- Two of these guide the sliding bar of a headrest inside a stair climber's column, 167 mm apart.
- Bar: 45 × 10 mm aluminium, sliding by hand. Datum: its front face.
- Column: steel posts with inner faces 96 mm apart, running past both places.
- Front sheet: at the lower place its back face is 5.4 mm in front of the bar. At the upper place the bar is partway out through the sheet, whose back face is there about 4.6 mm behind the bar's front face. The sheet may be slotted.
- At the upper place an M5 hand knob from behind must clamp the bar at any height.
- Load: 100 N of head on the pad, up to 363 mm above the upper place. That gives 317 N at the upper place and 217 N at the lower.
- 600 a year, indoors.

The bar needs a closed eye held between two posts. One plate shape can do both places, so the same part is used twice.

It is laser-cut from 8 mm S235, which leaves 1.5 mm on each side of an M5 thread tapped into its edge. The eye has 0.3 mm of play round the bar. The front rim is 5 mm high, which just passes behind the front sheet at the lower place. There, 217 N spread across the eye bends it with about 37 MPa.

Behind the bar the plate widens to 96 mm and sits against both posts for welding, 14 mm deep. That depth also gives the knob's thread its length. The front part is only 60 mm wide, so the slot in the sheet at the upper place stays small.

The model, in CadQuery:

```python
"""Bar foot."""

import cadquery as cq

COLUMN_W = 136
POST = (20, 40)
POST_X = (COLUMN_W - POST[0]) / 2
BAR_W = 45
BAR_T = 10
BAR_FOOT_T = 8
BAR_PLAY = 0.3
BAR_RIM = 5

BAR_FOOT_W, BAR_FOOT_BACK = BAR_W + 15, -BAR_T - 14


def make_bar_foot():
    # Stands between the posts and guides the bar
    half = [
        (BAR_FOOT_W / 2, BAR_PLAY + BAR_RIM),
        (BAR_FOOT_W / 2, -BAR_T),
        (POST_X - POST[0] / 2, -BAR_T),
        (POST_X - POST[0] / 2, BAR_FOOT_BACK),
    ]
    inner_corners = cq.selectors.BoxSelector(
        (-BAR_FOOT_W / 2 - 1, -BAR_T - 1, 0),
        (BAR_FOOT_W / 2 + 1, -BAR_T + 1, BAR_FOOT_T),
    )
    foot = (
        cq.Workplane("XY")
        .polyline(half + [(-x, y) for x, y in half[::-1]])
        .close()
        .extrude(BAR_FOOT_T)
    )
    foot = foot.edges("|Z").edges(inner_corners).fillet(2)
    foot = foot.edges("|Z and >Y").fillet(3)

    slot = (
        cq.Workplane("XY")
        .center(0, -BAR_T / 2)
        .rect(BAR_W + 2 * BAR_PLAY, BAR_T + 2 * BAR_PLAY)
        .extrude(BAR_FOOT_T)
    )
    screw_hole = (
        cq.Workplane("XZ", origin=(0, BAR_FOOT_BACK, BAR_FOOT_T / 2))
        .circle(5 / 2)
        .extrude(BAR_FOOT_BACK + BAR_T)
    )
    return foot.cut(slot).cut(screw_hole)


result = make_bar_foot()
```
